This cover closes the underside of a model-aircraft servo, 20,000 times a year, and protects its circuit board from knocks and engine vibration. Measured from the servo's base and its middle, it meets a 40.5 x 21 mm housing at a height of 4.1, whose opening is 38.3 x 18.8 with screw posts of radius 2.1 in the corners. Four 2 mm screws with heads 3.5 across and 1.3 high enter from below at x ±17.9, y ±8.15 and mustn't stand out; the board, 35 x 16.7 and notched by 3.45 round each screw, hangs from soldered pins with its underside at 1.5 and pin ends at 1.2, and a rubber cable neck, 5.7 x 3.1 when free and squeezed into a 5.4 x 2.8 opening, centred at 2.9, leaves through one end wall.

A shallow tray with no undercuts suits a simple two-plate mould, and glass-filled nylon keeps a 1 mm floor stiff.

The floor is 1.0 thick, which leaves 0.2 under the pin ends. Corner recesses 1.4 deep sink the 1.3 heads, with 2.7 of screw post above them to take the clamping. Four ledges end 0.2 below the board: they don't touch it in normal use, but catch it in a knock, which limits the bending at the solder joints.

Four tongues rise 1.0 into the housing, 0.05 from its side walls and from its screw posts, so they locate the cover both ways. Their feet run into the cover's own posts, which stiffens them. The end wall is notched for the lower part of the cable's neck, so closing the screws clamps the rubber. The end away from the cable has a 0.7 chamfer. One of 1.8 would cut away too much beside the two screws there: their heads wouldn't pass the base, but their rims would stand about 0.45 out of the slope. At 0.7 it covers even a square-edged head.

CAD program (build123d, mm):

```python
"""Bottom cover."""

from math import radians, tan
from build123d import *

LENGTH = 40.5
WIDTH = 21
LOWER_SEAM = 4.1
CORNER, EDGE, SEAM_BREAK = 1, 0.3, 0.15
SCREW_INSET, RECESS_DEPTH, HEEL = 2.35, 1.4, 0.7  # a larger heel would bare the screw heads
SCREW_X, SCREW_Y = LENGTH / 2 - SCREW_INSET, WIDTH / 2 - SCREW_INSET
WALL, FLOOR, RIB, DRAFT = 1.1, 1, 0.9, 0.5
LEAD_IN = 0.3
INNER_R = 0.5
SLIP = 0.05
ROOM_X, ROOM_Y = LENGTH - 2 * WALL, WIDTH - 2 * WALL
POST_R = 2.1
SCREW_CLEAR = 2.2
TONGUE_LENGTH, TONGUE_RISE, LEDGE_X, LEDGE_REACH = 2.5, 1, 9, 2.2
BOARD_Z = 1.5
BOARD_GAP = 0.2
BOOT_Z = 2.9
BOOT_NECK = (5.4, 2.8)
BOOT_CORNER = 0.8


def level(z, down=False):
    """A level sketch plane, from which extrusions go up or down."""
    return Plane((0, 0, z), x_dir=(1, 0, 0), z_dir=(0, 0, -1 if down else 1))


def lean(height):
    """How far a drafted wall moves over this height."""
    return height * tan(radians(DRAFT))


def drafted(plan, start, end, angle=DRAFT):
    """A plan extruded from one height to another, narrowing on the way."""
    solids = []
    for face in plan.faces():
        with BuildPart() as solid:
            extrude(Pos(0, 0, start) * face, amount=end - start, dir=(0, 0, 1))
            draft(solid.faces().filter_by(Axis.Z, reverse=True), level(start, end < start), angle)
        solids.append(solid.part)
    return solids


def case_plan(inset=0):
    with BuildSketch() as plan:
        RectangleRounded(LENGTH - 2 * inset, WIDTH - 2 * inset, CORNER - inset / 2)
    return plan.sketch


def turned(*profile):
    """The solid that an outline of (radius, z) sweeps round the z axis."""
    with BuildPart() as solid:
        with BuildSketch(Plane.XZ):
            Polygon(*profile, align=None)
        revolve(axis=Axis.Z)
    return solid.part


def boss(d, root, end):
    """A drafted round boss, d across at its free end."""
    return turned((0, root), (d / 2 + lean(abs(end - root)), root), (d / 2, end), (0, end))


def screw_places():
    return GridLocations(2 * SCREW_X, 2 * SCREW_Y, 2, 2)


def corners(r):
    """The four corners of the case, each rounded by r about its screw."""
    with BuildSketch() as plan:
        with GridLocations(2 * (SCREW_X + r), 2 * (SCREW_Y + r), 2, 2):
            RectangleRounded(4 * r, 4 * r, r)
    return plan.sketch


def between_posts(length, width, post_r, start, end):
    """A drafted block that narrows from start to end and spares the four screw posts."""
    with BuildSketch() as plan:
        Rectangle(length, width)
        add(corners(post_r), mode=Mode.SUBTRACT)
        if width / 2 > SCREW_Y + 2 * INNER_R:
            fillet([v for v in plan.vertices() if abs(v.X) > length / 2 - SLIP or abs(v.Y) > width / 2 - SLIP], INNER_R)
    return drafted(plan.sketch, start, end)[0]


def rounded_end(block, end):
    """A room whose far end (0 the lowest, -1 the highest) has rounded edges."""
    with BuildPart() as room:
        add(block)
        fillet(room.edges().group_by(Axis.Z)[end], EDGE)
    return room.part


def boot_notch():
    """The opening in the end wall that holds the boot's neck."""
    with BuildPart() as notch:
        with BuildSketch(Plane.YZ.offset(LENGTH / 2)):
            with Locations((0, BOOT_Z)):
                RectangleRounded(*BOOT_NECK, BOOT_CORNER / 4)
        extrude(amount=1.5 * WALL, both=True)
    return notch.part


with BuildPart() as cover:
    # Tray, with a chamfered heel at the motor's end
    add(drafted(case_plan(), LOWER_SEAM, 0))
    chamfer(cover.edges().group_by(Axis.Z)[-1], SEAM_BREAK)
    fillet(cover.edges().group_by(Axis.Z)[0], EDGE)
    heel = Plane((-LENGTH / 2, 0, HEEL), z_dir=(1, 0, 1))
    split(bisect_by=heel, keep=Keep.TOP)

    # Recesses for the screw heads
    with BuildSketch():
        add(corners(SCREW_INSET))
    extrude(amount=RECESS_DEPTH, mode=Mode.SUBTRACT)

    # Room for the board
    pad_top = RECESS_DEPTH + FLOOR
    with BuildPart(mode=Mode.SUBTRACT):
        add(rounded_end(between_posts(ROOM_X, ROOM_Y, POST_R, LOWER_SEAM, FLOOR), 0))
        with BuildSketch():
            add(corners(SCREW_INSET + RIB))
        extrude(amount=pad_top, mode=Mode.SUBTRACT)

    # Ledges that catch the board in a knock, and tongues that find the middle case's corners
    with Locations((0, 0, FLOOR)):
        with GridLocations(2 * LEDGE_X, ROOM_Y - LEDGE_REACH, 2, 2):
            Box(RIB, LEDGE_REACH, BOARD_Z - BOARD_GAP - FLOOR, align=(Align.CENTER, Align.CENTER, Align.MIN))
    with BuildPart() as tongues:
        tongue_x = 2 * (SCREW_X - POST_R - SLIP) - TONGUE_LENGTH
        with BuildSketch(level(FLOOR)):
            # Each tongue's foot runs on into its screw post
            with GridLocations(tongue_x + INNER_R, ROOM_Y - RIB + WALL / 2, 2, 2):
                Rectangle(TONGUE_LENGTH + INNER_R, RIB + WALL / 2)
        extrude(amount=LOWER_SEAM - FLOOR)
        with BuildSketch(level(LOWER_SEAM)) as tips:
            with GridLocations(tongue_x, ROOM_Y - RIB - SLIP, 2, 2):
                Rectangle(TONGUE_LENGTH, RIB - SLIP)
            fillet(tips.vertices().group_by(lambda v: abs(v.X) + abs(v.Y))[-1], INNER_R)
        extrude(amount=TONGUE_RISE)
        chamfer(tongues.edges().group_by(Axis.Z)[-1], LEAD_IN)
        with BuildSketch():
            add(corners(SCREW_INSET))
        extrude(amount=RECESS_DEPTH, mode=Mode.SUBTRACT)

    with screw_places():
        add(boss(SCREW_CLEAR, LOWER_SEAM, RECESS_DEPTH), mode=Mode.SUBTRACT)
    add(boot_notch(), mode=Mode.SUBTRACT)

result = cover.part
```
